Two lithium packs stand side by side on a drone's battery tray, between two upright end walls. We want a pad at each end, to keep the packs from knocking on the walls in rough landings and transport.

Each pack is 72 mm wide and 122 mm high, and stands 2 mm above the tray's deck. The front wall is 76 mm wide and centred on the joint between the packs, with a vent 50 mm wide in its middle, from 21 to 137 mm above the deck; the tail wall is wider. On each wall's inner face two screw heads stand out by 1.7 mm, 5 mm above the deck and 16 mm either side of the middle. The walls can be set 4 to 8 mm from the packs. Straps hold the packs down. Four hundred pads a year.

The pad has to yield before a pack's soft case does, so it is foam. It is a U, laser-cut from 5 mm sheet and stuck to the wall.

The thickness comes from the screw heads. They press 1.7 mm into the back of the pad, and 5 mm leaves 3.3 mm of foam between each head and the pack.

At 76 mm wide it spans the front wall's full width, and at 124 mm high it runs from the deck to the packs' top edge. A plain rectangle of that size would close the vent over 103 of its 116 mm. So a slot 50 mm wide, in line with the vent, runs from 21 mm above the pad's lower edge up through its top; the wall backs the foam that is left. This faces 38 mm of each pack's width below the slot and 13 mm beside it, so both are held alike. The same pad fits the tail wall. The outer corners have a 2 mm radius, and the slot's lower corners 12 mm, like the vent's.

The model, in FreeCAD:

```python
"""Bumper pad, lying flat. y is the height above the ground; the tray's deck is at y = 323."""

import FreeCAD as App
import Part
from FreeCAD import Vector

LAMINATE_T = 3
PLATE_T = 2
BAY_BOTTOM = 308
BAY_FLOOR_TOP = BAY_BOTTOM + LAMINATE_T
RAIL = 12
RAIL_Z = BAY_FLOOR_TOP + RAIL / 2
RUNNER_T = 8
TRAY_Z = RAIL_Z + RUNNER_T / 2
DECK_Z = TRAY_Z + PLATE_T
PACK_H = 122
PAD_T = 2
BUMPER_T = 5
PACK_TOP = DECK_Z + PAD_T + PACK_H
WALL_W = 76
x = WALL_W
y0 = DECK_Z
y1 = PACK_TOP
thickness = BUMPER_T
windows = [(0, 402, 50, 116, 12)]  # the front wall's vent; it runs out through the pad's top


def rounded_plate(cx, cy, width, height, radius):
    plate = Part.makeBox(width, height, thickness, Vector(cx - width / 2, cy - height / 2, 0))
    corners = [e for e in plate.Edges if e.BoundBox.ZLength > thickness / 2]
    return plate.makeFillet(radius, corners)


panel = rounded_plate(0, (y0 + y1) / 2, x, y1 - y0, 2)
for wx, wy, width, height, radius in windows:
    panel = panel.cut(rounded_plate(wx, wy, width, height, radius))

result = panel
Part.show(result)
```
